The foot joins a lift tower to the base of a sample processor and sets the lift's guide rods. Datum: underside z = 0, tower's front face y = 0, centreline x = 0.

- Rods: two, 12 mm h6, at (±22, 41.5), lower ends at z = 9, each tapped M5.
- Tower profile: 96 mm wide, reaching back to y = 120, lower end at z = 10, with M5 threads at (±41.5, 35) and (±41.5, 97). Its cross web lies at y = 72 to 75.
- Base: M6 bolts from below at (±28, 12) and (±28, 108); 5 mm dowels at (0, 12) and (14, 112), standing 7 mm proud; a 22 mm cable sleeve at (−4, 93).
- Front cover: a 1.5 mm channel, 88 mm wide, with M3 screws at x = ±35, z = 14.
- Load: 53 N, up to 230 mm ahead of the rods.
- Splashes enter ahead of the web and mustn't reach the base.
- 500 a year.

Rods, dowels and profile all refer to this part, so I mill it from 6061-T6 plate, with rod seats and dowel holes in one set-up, and anodise it against splashes.

A 10 mm plate, 98 × 122 mm, carries the profile. On it stands an 8 mm plinth. It gives the rods seats 9 mm deep, and its front edge fills the cover and takes its M3 threads. Screws from below pull rods and profile down; their heads are sunk 5.5 mm, so the underside lies flat on the base.

The load makes 53 × 0.23 = 12 N m. Over bolts 96 mm apart that is about 64 N each, so M6 is ample.

Ahead of the web nothing open leads down: the two front bolt threads are blind, the front dowel, pressed into the base, plugs its hole, and screws and rods close the rest. The 22 mm cable hole lies behind the web.

CAD program (CadQuery, mm):

```python
"""Tower foot. Ahead of the web no open hole leads down: what comes in at the tower's sides, between front cover and profile, runs out there again."""

import cadquery as cq

PITCH = {3: 0.5, 4: 0.7, 5: 0.8, 6: 1.0}  # ISO 261 coarse
CLEAR = {3: 3.4, 4: 4.5, 5: 5.5, 6: 6.6}  # ISO 273 medium
COUNTERBORE = {3: 6.5, 4: 8, 5: 10}
LEAD_IN = 0.4
SHEET = 1.5


def both_sides(*points):
    return [(side * x, y) for x, y in points for side in (-1, 1)]


PAD_Z = 64
DECK_RIB_X = 28
FRONT_HALF = 44
FRONT_DEPTH = 20
TOWER_HALF = 48
TOWER_DEPTH = 120
PORTS = both_sides((41.5, 35), (41.5, 97))
FOOT_T, PLINTH_H, HEAD_Z, HEAD_T = 10, 8, 498, 12
PROFILE_Z = PAD_Z + FOOT_T
TOWER_BOLTS = both_sides((DECK_RIB_X, 12), (DECK_RIB_X, 108))
TOWER_DOWELS = [(0, 12), (14, 112)]
TOWER_WAY = (-4, 93)
TOWER_WAY_D = 22
FRONT_SCREW_X, FRONT_SCREW_Z = 35, (PROFILE_Z + PLINTH_H / 2, HEAD_Z + HEAD_T / 2)
ROD_D = 12
RODS = both_sides((22, 41.5))
ROD_Z = 73
CARRIAGE_HALF = 35.5
CARRIAGE_Y = (28, 55)


def holes(places, d, depth):
    return places.circle(d / 2).extrude(depth)


def tapped(places, d, depth):
    """A blind thread, drilled three pitches deeper."""
    return holes(places, d, depth).union(holes(places, d - PITCH[d], depth + 3 * PITCH[d]))


def counterbored(places, d, depth, sunk):
    return holes(places, CLEAR[d], depth).union(holes(places, COUNTERBORE[d], sunk))


def tee(front_half, back_half, shoulder, back, radius, z, height):
    """Fills the front cover, and runs on behind it."""
    return (
        cq.Workplane("XY", origin=(0, 0, z))
        .polyline([(front_half, SHEET), (front_half, shoulder), (back_half, shoulder), (back_half, back),
                   (-back_half, back), (-back_half, shoulder), (-front_half, shoulder), (-front_half, SHEET)])
        .close()
        .extrude(height)
        .edges("|Z")
        .fillet(radius)
    )


top, inner = FOOT_T + PLINTH_H, FRONT_HALF - SHEET - 0.3
underside = cq.Workplane("XY")
front = cq.Workplane("ZX", origin=(0, SHEET, 0))
screw_z = FRONT_SCREW_Z[0] - PAD_Z

foot = (
    cq.Workplane("XY", origin=(0, TOWER_DEPTH / 2, 0))
    .rect(2 * (TOWER_HALF + 1), TOWER_DEPTH + 2)
    .extrude(FOOT_T)
    .edges("|Z")
    .fillet(3)
    .union(tee(inner, CARRIAGE_HALF - 1.5, FRONT_DEPTH, CARRIAGE_Y[1] - 2, 3.5, FOOT_T, PLINTH_H))
)

# A reamed or bored seat with its lead-in.
foot = (
    foot.faces(">Z")
    .workplane(origin=(0, 0, top))
    .pushPoints(RODS)
    .cskHole(ROD_D, ROD_D + 2 * LEAD_IN, 90, depth=PAD_Z + top - ROD_Z)
)

foot = (
    foot.cut(counterbored(underside.pushPoints(RODS + PORTS), 5, FOOT_T, 5.5))
    .cut(tapped(underside.pushPoints(TOWER_BOLTS[:2]), 6, 11))
    .cut(holes(underside.pushPoints(TOWER_BOLTS[2:]), 6, top))
    .cut(holes(underside.pushPoints(TOWER_DOWELS), 5.1, top))
    .cut(holes(underside.pushPoints([TOWER_WAY]), TOWER_WAY_D, top))
    .cut(tapped(front.pushPoints([(screw_z, -FRONT_SCREW_X), (screw_z, FRONT_SCREW_X)]), 3, 8))
)

result = foot
```
